After casting, the hollow aluminium arm of a welding robot is left with a round opening in its outer face, which has to be shut for good against dust, spatter and splashed water. The opening is machined to 44 mm H7 and ends 6.7 mm below the surrounding surface on a ledge that leaves about 38 mm clear; nothing may stand above that surface, no pressure or grease acts from inside, the arm warms and cools with its work, and 1,000 closures are needed a year.

Nothing pushes on this closure, so a plain disc held by its own fit is enough, with no screws or sealing ring. It is 44.08 mm across, 0.08 mm over the nominal hole, and is pressed in until it rests on the ledge.

At 4 mm thick it is stiff enough to press in flat, and it ends 2.7 mm below the surrounding surface, where a passing load cannot catch it.

The material is 6061-T6 because it expands nearly as much as the arm; a steel disc would lose grip as the arm warms. It is turned from bar, which gives the fit directly. Both edges have a 0.5 mm chamfer, so either side can lead into the hole. It is painted with the arm's colour.

CAD program (build123d, mm):

```python
"""Head plug."""

from build123d import *

LEAD = 0.5
TIGHT = 0.02
ARM_HOLE = 44


def half_section(points):
    """Corners (diameter, z) or (diameter, z, chamfer) of a turned section, as (radius, z) with the chamfers cut."""
    corners = [(Vector(p[0] / 2, p[1]), p[2] if len(p) > 2 else 0) for p in points]
    out = []
    for (a, _), (b, size), (c, _) in zip(corners[-1:] + corners, corners, corners[1:] + corners[:1]):
        out += [b + (a - b).normalized() * size, b + (c - b).normalized() * size] if size else [b]
    return [(p.X, p.Y) for p in out]


def turned(points, plane=Plane.XY, mode=Mode.ADD):
    """Revolves a turned section about the plane's normal."""
    section = Face(Wire.make_polygon([plane.from_local_coords((r, 0, z)) for r, z in half_section(points)]))
    return revolve(section, Axis(plane.origin, plane.z_dir), mode=mode)


def tube(bore, outside, z0, z1, edge=0):
    inner = edge if bore else 0
    return [(bore, z0, inner), (outside, z0, edge), (outside, z1, edge), (bore, z1, inner)]


HEAD_PLUG = tube(0, ARM_HOLE + 4 * TIGHT, 0, 4, LEAD)

with BuildPart() as plug:
    turned(HEAD_PLUG)

result = plug.part
```
